A drone's spray boom rests on the landing gear at two places. At each, a support is needed between a short post and the boom.

- Boom: 16 mm aluminium tube with a 1 mm wall, level. It must not be drilled or dented.
- Post: 14 mm aluminium bar, upright below the boom. Its axis crosses the boom's at right angles, and it belongs to a welded aluminium frame that is coated afterwards.
- Crews must be able to lift the boom out upward with a screwdriver, with nozzles, pump and hoses still on it.
- Boom and fittings weigh 1.5 kg. A hard landing multiplies that by 5.2, shared by the two supports.
- Spray, mud and vibration.

Yearly need: 40.

The post is part of a welded aluminium frame, so the support is 6061 too and is welded to it. The load is only 1.5 × 9.81 × 5.2 / 2 = 38 N; what matters is an even grip on a thin tube.

I saw 20 × 2 mm tube, open its bore from 16 to 16.3 mm and mill it down to a trough. The cut lies 1 mm below the axis, so the trough is a little less than half a tube. The boom can be lowered in from above, and the worm-drive bands that hold it press on the boom itself. A screwdriver opens them.

The extra 0.3 mm is room for the frame's coating. In a 16 mm bore, a coat of 0.08 mm narrows the trough so much that the boom rides on its two edges, about 0.4 mm off the floor, and the bands then wedge the thin tube between them. A bore of 16.3 mm still measures 16.14 mm when coated, so the boom lies on the floor. The wall is 1.85 mm.

The length of 44 mm comes from those bands. Two of them, 9 mm wide, sit 15 mm either side of the post. That leaves 3.5 mm between band and post for the weld, and 2.5 mm of trough beyond each band.

The part in CadQuery (millimetres):

```python
"""Cradle. A little less than half a tube; the boom lies in it along X."""

import cadquery as cq

BOOM_D = 16
CRADLE_BORE = BOOM_D + 0.3  # room for the frame's coating
CRADLE_D = 20
CRADLE_L = 44
CRADLE_DROP = 1

cradle = (
    cq.Workplane("YZ")
    .circle(CRADLE_D / 2)
    .circle(CRADLE_BORE / 2)
    .extrude(CRADLE_L / 2, both=True)
    .intersect(
        cq.Workplane("XY", origin=(0, 0, -CRADLE_DROP)).box(
            2 * CRADLE_L, 2 * CRADLE_D, CRADLE_D, centered=(True, True, False)
        ).translate((0, 0, -CRADLE_D))
    )
)

result = cradle
```
